Top block of a robot's telescopic hand: it holds the outer tube and houses the gears that drive its screw. Datum: tube axis, top face; X across, Y rearward.

- Tube: 50 mm, gripped against this part by a front cap with M6 screws at x = ±33.
- Gears: two, 52 mm over the teeth, 14 mm long with hub, at (-23, 52) and (-73, 52). The screw's bush is 12 mm outside. The motor hangs below: 22 mm pilot, four M4 screws on a 35 mm circle.
- Plate above, covering the gears: M6 screws down at (-98, 24), (-98, 80), (56, 80); two more pass up through this part at (±47, 14).
- Screw case below: M6 at (16, 46), (52, 46).
- Conduit bracket below: M5 at (-84, 2), (-66, 2). Two M4 cable mounts behind.
- Loads: 228 N·m from the wrist, 760 N·m from a side push at the jaws with the hand run out by its 150 mm, 1 kN of screw thrust.
- 60 a year.

The gears' centre distance and the tube's position have to agree, so one block holds both. It is milled from aluminium 6061-T6 plate, 33 mm thick, and anodised with its threads masked.

Two 55 mm pockets, 21 mm deep, leave 1.5 mm round the gears. With centres 50 mm apart they run into each other, which is where the gears mesh. The 12 mm floor left below locates bush and motor, and the motor's screw heads are sunk 6 mm into it, clear of the gears.

The front face lies 0.5 mm behind the tube's axis. The saddle is therefore just under half a circle, and the cap's screws pull on the tube before the faces can meet.

Long screws are avoided by deep counterbores: 21 mm from below for the two that pass up to the wrist, 20.5 mm from above for the screw case. A corner reaches forward to y = -12 to carry the conduit's threads.

CAD program (CadQuery, mm):

```python
"""Extension head. Saddle for the guide tube, and case of the extension's gears."""

import cadquery as cq

FINE = 1.5  # fine pitch, for M16 and M20
PITCH = {3: 0.5, 4: 0.7, 5: 0.8, 6: 1, 8: 1.25, 10: 1.5, 12: 1.75, 16: FINE, 20: FINE}  # ISO 261
CLEAR = {3: 3.4, 4: 4.5, 5: 5.5, 6: 6.6, 8: 9, 10: 11}  # ISO 273, medium
HEAD = {3: 5.5, 4: 7, 5: 8.5, 6: 10, 8: 13, 10: 16}  # ISO 4762
LEAD_IN = 0.5


def grid(us, vs):
    return [(u, v) for u in us for v in vs]


BRIDGE_Z = -88
BRIDGE_T = 14
CLAMP_H = 33
HEAD_Z = BRIDGE_Z - BRIDGE_T
CHEEK_SCREWS = grid((-47, 47), (-24, 14))
HEAD_SCREWS = [(-98, 24), (-98, 80), (56, 80)]
CASE_SCREWS = [(16, 46), (52, 46)]
GUIDE_D = 50
LEAD_SCREW = (-23, 52)
EXTENSION_MOTOR = (-73, 52)
EXTENSION_TEETH = 50
GEAR_FLOOR, EXTENSION_SCREWS_D = HEAD_Z - 21, 35
CLAMP_SCREW_X = (-33, 33)
CONDUIT_X = -106
CONDUIT_Y = 2
CONDUIT_SCREWS = grid((22, 40), (0,))
TIES = grid((-16,), (42, -48))  # z, x on the back


def tapped(places, size, depth):
    """Blind threads, drilled three pitches deeper."""
    return places.cboreHole(size - PITCH[size], size, depth, depth + 3 * PITCH[size])


def counterbored(places, size, sink):
    return places.cboreHole(CLEAR[size], HEAD[size] + 1, sink)


floor = GEAR_FLOOR - HEAD_Z

top = cq.Workplane("XY")
gear_floor = cq.Workplane("XY", origin=(*EXTENSION_MOTOR, floor))
bottom = cq.Workplane(cq.Plane((0, 0, -CLAMP_H), (1, 0, 0), (0, 0, -1)))  # its y points to -Y
front = cq.Workplane("XZ", origin=(0, 0.5, 0))
back = cq.Workplane("ZX", origin=(0, 88, 0))

piece = (
    cq.Workplane("XY")
    .polyline([(68, 0.5), (68, 88), (CONDUIT_X, 88), (CONDUIT_X, -12), (-58, -12), (-58, 0.5)])
    .close()
    .extrude(-CLAMP_H)
    .edges("|Z and >Y")
    .fillet(6)
    .edges("|Z and <Y")
    .fillet(4)
    .edges(cq.selectors.NearestToPointSelector((68, 0.5, -CLAMP_H / 2)))
    .fillet(2)
    .edges(cq.selectors.NearestToPointSelector((-58, 0.5, -CLAMP_H / 2)))
    .fillet(6.5)
)

piece = piece.copyWorkplane(top).pushPoints([(0, 0)]).hole(GUIDE_D)
piece = piece.copyWorkplane(top).pushPoints([LEAD_SCREW, EXTENSION_MOTOR]).hole(EXTENSION_TEETH + 5, -floor)
for place, diameter in ((LEAD_SCREW, 12), (EXTENSION_MOTOR, 22)):
    piece = (
        piece.copyWorkplane(top)
        .pushPoints([place])
        .hole(diameter)
        .edges(cq.selectors.NearestToPointSelector((*place, -CLAMP_H)))
        .chamfer(LEAD_IN)
    )

piece = counterbored(piece.copyWorkplane(gear_floor).polarArray(EXTENSION_SCREWS_D / 2, 45, 360, 4), 4, 6)
piece = counterbored(piece.copyWorkplane(bottom).pushPoints([(x, -y) for x, y in CHEEK_SCREWS[1::2]]), 6, 21)
piece = counterbored(piece.copyWorkplane(top).pushPoints(CASE_SCREWS), 6, 20.5)

piece = tapped(piece.copyWorkplane(top).pushPoints(HEAD_SCREWS), 6, 14)
piece = tapped(piece.copyWorkplane(front).pushPoints(grid(CLAMP_SCREW_X, (-CLAMP_H / 2,))), 6, 14)
piece = tapped(piece.copyWorkplane(bottom).pushPoints([(CONDUIT_X + u, -CONDUIT_Y) for u, _ in CONDUIT_SCREWS]), 5, 11)
piece = tapped(piece.copyWorkplane(back).pushPoints(TIES), 4, 4)

result = piece
```
